One axle carries both the index and the middle finger of a prosthetic hand, and a finger bent backward loads it with about 170 N, square to its keying flat. From the seat of its head (y 0) it crosses a wall to 2.9 mm, a finger's 5.6 mm tongue with a 5.4 mm bore in a slot to 9.1, a wall to 18.4, the second tongue in a slot to 24.6, and a blind hole that ends at 27.2; the walls' holes are Ø5.3 with a flat 2.15 mm from the axis and a pointed roof into which the pin can lift 0.3 mm. The head's pocket is 7.2 × 4.8 mm, with 0.3 mm of its height added over the head for that lift, a 3 mm wide window from y 15.0 to 17.4 opens downward for a screwdriver, a 2.4 mm keyway leads there through the first wall and tongue, and the pin must snap in and come out again, 20 a year.

Both fingers need a real axle, so the pin is 5 mm thick and runs 27 mm, solid through the second slot and into the last wall. It is PETG, printed solid on the 0.5 mm flat that also keys it. The latch hangs 1 mm over the bed, so it is printed with support under it, kept out of the gap behind it.

The latch sits on the underside, away from the load, and only keeps the pin in. It is 7 mm long, 1.1 mm thick and 2 mm high, with its barb in the window between the fingers. Its recess leaves about 13 mm² of shank at the edge of the first slot: 85 N on each side of the tongue shear that with 6.5 MPa.

The barb stands 0.6 mm over the hole's edge. When the pin lifts 0.3 mm into the pointed roof, half of that still catches. Going in, the pin lifts as far, so the latch bends by only 0.3 mm and is strained by about 1.5 × 1.1 × 0.3 / 7² = 1.0 %.

The head, 6.6 × 4.5 × 1.3 mm, lies in its pocket.

The model, in FreeCAD:

```python
"""Long knuckle pin. Its latch lies in the wall between the two fingers. It goes in from the thumb side, and so is mirrored at the end:
from the head's seat at the origin its shank runs along -y, so that the brief's y 15 is -15 here. The latch's side, +x, is down in the hand."""

import math

import FreeCAD as App
import Part
from FreeCAD import Vector

FINGER_PITCH = 15.5
TONGUE_W = 5.6
SIDE_PLAY = 0.3                      # beside each tongue and lug
SLOT_W = TONGUE_W + 2 * SIDE_PLAY
PIN_D = 5
SEAT_PLAY = 0.3                      # on the diameter and round the head, where the pin stands still
HEAD_SIDE, HEAD_T = 0.8, 1.3         # how far the head stands out to each side, and its thickness
PIN_FLAT = 0.5                       # the flat lies on the bed, and keys the pin in its walls
LATCH_L, LATCH_T, LATCH_H = 7, 1.1, 2   # root to barb, thickness, height; going in, it is strained 1.0%
LATCH_SUNK = 0.1                     # under the pin's round
LATCH_GAP = (0.4, 0.8)               # behind it, at root and barb: pressed home, with the pin's play, the barb is clear by 0.5
BARB_L, BARB_CREST = 1.2, 0.3
KNUCKLE_BARB = 0.6                   # over its hole's edge: this pin can lift into its holes' pointed roof
END_PLAY = 0.2                       # under the barb
LEAD_IN = 0.4
KNUCKLE_HEAD_Y = 6
KNUCKLE_BARB_Y = 9
LONG_PIN_TAIL = 2.4                  # in the wall beyond the middle finger
WINDOW_L = 2.4


def pin_section(d):
    """Across a pin: round, with the flat that it is printed on."""
    z = PIN_FLAT - d / 2
    x = math.sqrt((d / 2) ** 2 - z ** 2)
    left, right = Vector(-x, 0, z), Vector(x, 0, z)
    arc = Part.Arc(left, Vector(0, 0, d / 2), right).toShape()
    flat = Part.LineSegment(right, left).toShape()
    return Part.Face(Part.Wire([arc, flat]))


def prism(outline, height):
    """An outline in x and y, extruded to half the height each way."""
    points = [Vector(x, y, -height / 2) for x, y in outline]
    return Part.Face(Part.makePolygon(points + points[:1])).extrude(Vector(0, 0, height))


def snap_pin(catch, length, over):
    """An axle that runs unbroken past its latch from head to end, and so bears in all three walls and both tongues.
    A latch, let into the side that the load doesn't press on, only keeps it in: its barb opens behind the wall at catch.
    It lies on its flat: the head's seat at the origin, the shank along +y, the latch on the +x side."""
    d, barb = PIN_D, catch + END_PLAY
    root, end = barb - LATCH_L, barb + BARB_L
    outer = d / 2 - LATCH_SUNK
    inner, rise = outer - LATCH_T, SEAT_PLAY / 2 + over

    shank = pin_section(d).extrude(Vector(0, length, 0))
    part = shank.makeChamfer(LEAD_IN, [e for e in shank.Edges if e.CenterOfMass.y > length - 1e-4])

    # room for the latch
    room = prism([(d, root), (d, catch + WINDOW_L), (inner - LATCH_GAP[1], catch + WINDOW_L),
                  (inner - LATCH_GAP[1], barb), (inner - LATCH_GAP[0], root)], 2 * d)
    corner = Vector(inner - LATCH_GAP[0], root, 0)
    room = room.makeFillet(LATCH_GAP[0] / 2, [e for e in room.Edges if e.CenterOfMass.distanceToPoint(corner) < 1e-4])

    # the latch is left standing in its room
    latch = Part.makeBox(LATCH_T, LATCH_L, LATCH_H, Vector(inner, root, -LATCH_H / 2))
    part = part.cut(room.cut(latch))

    # its barb, rounded to the hole; the slope starts at the crest, where it leaves the round
    tip = outer - LATCH_SUNK
    slope = (d / 2 + rise - tip) / (BARB_L - BARB_CREST)
    hook = prism([(inner, barb), (tip + slope * BARB_L, barb), (tip, end), (inner, end)], LATCH_H)
    hook = hook.common(shank.translated(Vector(rise, 0, 0)))

    head = Part.makeBox(d + 2 * HEAD_SIDE, HEAD_T, d - PIN_FLAT,
                        Vector(-d / 2 - HEAD_SIDE, -HEAD_T, PIN_FLAT - d / 2))
    return part.fuse(hook).fuse(head).removeSplitter()


pin = snap_pin(KNUCKLE_HEAD_Y + KNUCKLE_BARB_Y, KNUCKLE_HEAD_Y + FINGER_PITCH + SLOT_W / 2 + LONG_PIN_TAIL, over=KNUCKLE_BARB)
result = pin.mirror(Vector(0, 0, 0), Vector(0, 1, 0))
Part.show(result)
```
